Sheet blanks are pushed edge first between a gripper's tips and sometimes run on into its aluminium head. Something must take those knocks on the top and on the sloping corner beside it.

Datum: the head's top face, above the arm's shaft. The top is 30 mm deep from front to rear and split along the middle into two halves. The head is hollow, but each half has room for an M4 thread at X 6.7, 10.6 mm from the split, drilled 7.4 mm deep. The top begins at X -16. At X 36 the corner turns down at 45° for 12 mm in each direction; its edge is rounded to a 6 mm radius. The tips' axis is 43.5 mm above the top, and the sheet must still enter 35 mm. An arm swings past, 3 mm behind the head's rear face.

Drawing oil is always present. We build 600 grippers a year. Nothing may stand up that a sheet edge could catch on.

Sheet edges scrape aluminium away, so I cover top and corner with one strip of 3 mm mild steel. It is laser-cut, bent once and blackened; the oil in the shop does the rest against rust.

With 3 mm on the head, 40.5 mm of throat remain out of the 43.5. The strip is 30 mm wide, the same as the head, so it keeps the full 3 mm from the arm behind.

The bend is 45° at X 37, 1 mm past the head's own corner, so the sloping leg stands about 0.7 mm off the aluminium and the strip beds on the flat top. The inside radius is 6 mm, an easy bend in this thickness. The leg is 17 mm long and covers the whole slope.

Two M4 countersunk screws hold it, one in each half of the head, 10.6 mm from the split. Their heads must not stand up, so that no edge catches. An M4 head to DIN 7991 is 8 mm across and up to 2.3 mm high; a plain 8 mm countersink would take only 2 mm of it and let it stand up 0.3 mm. So the countersinks go 0.4 mm deeper, cut with an 8.3 mm tool, and even the highest head lies 0.1 mm below the surface; that leaves 0.25 mm to the strip's edge.

The part in CadQuery (millimetres):

```python
"""Guard. Its origin is on the head's top, above the shaft."""

from math import cos, radians, sin, tan
import cadquery as cq

CLEARANCE = {3: 3.4, 4: 4.5, 5: 5.5}
HALF = 15


def polar(radius, angle):
    return radius * cos(radians(angle)), radius * sin(radians(angle))


GUARD_T, GUARD_LEFT, GUARD_KNEE, GUARD_LEG, GUARD_R, GUARD_ANGLE = 3, -15.5, 37, 17, 6, 45
GUARD_SCREW_X, GUARD_SCREW_Z = 6.7, 10.6
GUARD_SINK_D, GUARD_SINK_WALL = 8.3, 0.25  # the straight wall above the cone seats the 8 mm head 0.4 deep, for its rim of up to 0.3

along, out = cq.Vector(*polar(1, -GUARD_ANGLE)), cq.Vector(*polar(1, 90 - GUARD_ANGLE))
end = cq.Vector(GUARD_KNEE, 0) + along * GUARD_LEG
edge = end + out * GUARD_T
outer_knee = GUARD_KNEE + GUARD_T * tan(radians(GUARD_ANGLE / 2))
screws = [(GUARD_SCREW_X, y) for y in (-GUARD_SCREW_Z, GUARD_SCREW_Z)]

guard = (
    cq.Workplane("XZ")
    .polyline([(GUARD_LEFT, 0), (GUARD_KNEE, 0), (end.x, end.y), (edge.x, edge.y),
               (outer_knee, GUARD_T), (GUARD_LEFT, GUARD_T)])
    .close()
    .extrude(HALF, both=True)
    .edges(cq.selectors.NearestToPointSelector((GUARD_KNEE, 0, 0)))
    .fillet(GUARD_R)
    .edges(cq.selectors.NearestToPointSelector((outer_knee, 0, GUARD_T)))
    .fillet(GUARD_R + GUARD_T)
)
guard = (
    guard.copyWorkplane(cq.Workplane("XY", origin=(0, 0, GUARD_T)))
    .pushPoints(screws)
    .hole(GUARD_SINK_D, GUARD_SINK_WALL)
)
guard = (
    guard.copyWorkplane(cq.Workplane("XY", origin=(0, 0, GUARD_T - GUARD_SINK_WALL)))
    .pushPoints(screws)
    .cskHole(CLEARANCE[4], GUARD_SINK_D, 90)
)

result = guard
```
